We need 12,000 covers a year to close a splash-proof servo from below. Measured from the base and the body's middle, the cover meets a 40.5 × 21 mm case with 1.1 mm walls, and corner bosses of 2 mm radius about the screws, at z 3.2, seals there with a 0.6 mm rubber cord, and supports a circuit board at z 4.0; a 17 mm motor at x −8 reaches down to z 1.2, a SOT-23 regulator hangs under the board at (12.3, 7.15), and a cable grommet 7.6 mm wide sits on the seam at the output end. Four 2 mm screws at (±17.7, ±7.9), with 4.6 mm washer heads 1.5 mm high and a 0.6 mm cord ring each, clamp it and mustn't stand below the base.

The cover is a shallow tray with many small recesses, so it is injection moulded, in PBT-GF30 for stiffness between the screws.

The floor is 0.9 mm, which leaves 0.3 mm under the motor. A lip 0.8 mm high centres the cover in the case and carries the board at z 4.0. Beside the motor the lip would shrink to a 0.5 mm sliver, so it is left out there, as it is at the grommet and the regulator.

All these gaps are repeated half a turn round, so the cover fits either way and can't be assembled wrongly.

The corners are open, with screw seats at z 1.5, so the heads end level with the base. Grooves 0.44 mm deep squeeze the 0.6 mm cords by 27 %, at the seam and under each screw.

The model, in CadQuery:

```python
"""Bottom cover."""

import math
import cadquery as cq

BODY_L = 40.5
BODY_W = 21.0
CORNER_R, EDGE_R, DRAFT = 1.3, 0.3, 0.5
LOW_SEAM = 3.2
OUTPUT_X = 10.7
MIDDLE_X = OUTPUT_X - 10.75
MOTOR_X = MIDDLE_X - 7.95
WALL = 1.1
FLOOR = 0.9
FIT = 0.05
PLAY = 0.1
LEAD_IN = 0.3
ROOT_R = 0.3
LIP_H, LIP_T = 0.8, 0.8
GROOVE_LAND = 0.4
GROOVE_DEPTH = 0.44
SCREW_X, SCREW_Y, SCREW_BOSS_R, COVER_BOSS_R = 17.7, 7.9, 2.0, 3.3
SCREW_SEAT = 1.5
SCREW_CLEAR = 2.2
HEAD_ROOM = 5.0
SCREWS = [(i * SCREW_X, j * SCREW_Y) for i in (1, -1) for j in (1, -1)]
SCREW_GLAND_D = 3.6
MOTOR_ROOM = 0.35
LIP_GAP = 5.0
MOTOR_D = 17.0
BOARD_Z = LOW_SEAM + LIP_H
REGULATOR_X = 12.3
RECESS_W, RECESS_DEPTH = 3.6, 0.8  # its room in the cover's wall
NOTCH_W = 6.0
FLANGE = 0.8


def lean(height):
    """What a drafted wall moves over that height."""
    return height * math.tan(math.radians(DRAFT))


def level(z):
    return cq.Workplane("XY", origin=(0, 0, z))


def rounded(length, width, radius, points=((0, 0),)):
    """Rounded rectangles centred on the points."""
    return cq.Sketch().push(points).rect(length, width).reset().vertices().fillet(radius)


def room_outline(inset=0, boss=None):
    """The room between the walls and the four screw bosses."""
    boss = boss or SCREW_BOSS_R + inset
    x, y = BODY_L / 2 - WALL - inset, BODY_W / 2 - WALL - inset
    a, b = SCREW_X - boss, SCREW_Y - boss
    points = [
        (x, -b), (x, b), (a, b), (a, y), (-a, y), (-a, b),
        (-x, b), (-x, -b), (-a, -b), (-a, -y), (a, -y), (a, -b), (x, -b),
    ]
    bosses = cq.selectors.BoxSelector((-a - 0.01, -b - 0.01, -1), (a + 0.01, b + 0.01, 1))
    return (
        cq.Sketch()
        .polygon(points)
        .vertices(bosses)
        .fillet(boss)
        .reset()
        .vertices(">X or <X or >Y or <Y")
        .fillet(0.5)
        .reset()
    )


cover = (
    level(LOW_SEAM)
    .placeSketch(rounded(BODY_L, BODY_W, CORNER_R))
    .extrude(-LOW_SEAM, taper=2 * DRAFT)
    .faces("<Z")
    .edges()
    .fillet(EDGE_R)
)

# The seam ring's groove
groove = (
    level(LOW_SEAM)
    .placeSketch(rounded(BODY_L - 2 * GROOVE_LAND, BODY_W - 2 * GROOVE_LAND, CORNER_R + WALL + FIT - GROOVE_LAND))
    .extrude(-GROOVE_DEPTH)
    .cut(
        level(LOW_SEAM)
        .placeSketch(rounded(BODY_L - 2 * (WALL + FIT), BODY_W - 2 * (WALL + FIT), CORNER_R))
        .extrude(-GROOVE_DEPTH)
    )
)
cover = cover.cut(groove)

lip = (
    level(LOW_SEAM)
    .placeSketch(room_outline(FIT))
    .extrude(LIP_H)
    .faces(">Z")
    .edges()
    .chamfer(LEAD_IN, LEAD_IN / 2)
)
room = (
    level(BOARD_Z)
    .placeSketch(room_outline(FIT + LIP_T, COVER_BOSS_R))
    .extrude(FLOOR - BOARD_Z, taper=DRAFT)
    .faces("<Z")
    .edges()
    .fillet(ROOT_R)
)
cover = cover.union(lip).cut(room)

# Wall and lip give way to the motor, and the lip to the grommet, at both ends: the cover fits either way round
motor_r = MOTOR_D / 2 + MOTOR_ROOM
for x in (MOTOR_X, -MOTOR_X):
    cover = cover.cut(
        cq.Solid.makeCone(motor_r - lean(BOARD_Z - FLOOR), motor_r, BOARD_Z - FLOOR, pnt=cq.Vector(x, 0, FLOOR))
    )
cover = cover.cut(
    level(LOW_SEAM).pushPoints([(MOTOR_X, 0), (-MOTOR_X, 0)]).rect(LIP_GAP, BODY_W).extrude(LIP_H)
)
cover = cover.cut(
    level(LOW_SEAM)
    .pushPoints([(-BODY_L / 2, 0), (BODY_L / 2, 0)])
    .rect(2 * (WALL + 2 * LIP_T), NOTCH_W + 2 * (FLANGE + PLAY))
    .extrude(LIP_H)
)

# Lip and wall give way to the board's regulator too, again either way round, and leave the seam ring its land
cover = cover.cut(
    level(LOW_SEAM)
    .pushPoints([(REGULATOR_X, BODY_W / 2), (-REGULATOR_X, -BODY_W / 2)])
    .rect(RECESS_W, 2 * RECESS_W)
    .extrude(LIP_H)
)
recess_y = BODY_W / 2 - WALL - FIT - GROOVE_LAND - RECESS_W / 2
recesses = rounded(RECESS_W, RECESS_W, ROOT_R, [(REGULATOR_X, recess_y), (-REGULATOR_X, -recess_y)])
cover = cover.cut(level(LOW_SEAM).placeSketch(recesses).extrude(-RECESS_DEPTH, taper=DRAFT))

# Open corners for the screw heads, glands for their rings
corners = rounded(
    2 * HEAD_ROOM,
    2 * HEAD_ROOM,
    HEAD_ROOM / 2,
    [(i * (SCREW_X + HEAD_ROOM / 2), j * (SCREW_Y + HEAD_ROOM / 2)) for i in (1, -1) for j in (1, -1)],
)
cover = cover.cut(level(0).placeSketch(corners).extrude(SCREW_SEAT, taper=DRAFT))
cover = cover.cut(level(SCREW_SEAT).pushPoints(SCREWS).circle(SCREW_CLEAR / 2).extrude(LOW_SEAM - SCREW_SEAT))
cover = cover.cut(level(SCREW_SEAT).pushPoints(SCREWS).circle(SCREW_GLAND_D / 2).extrude(GROOVE_DEPTH))

result = cover
```
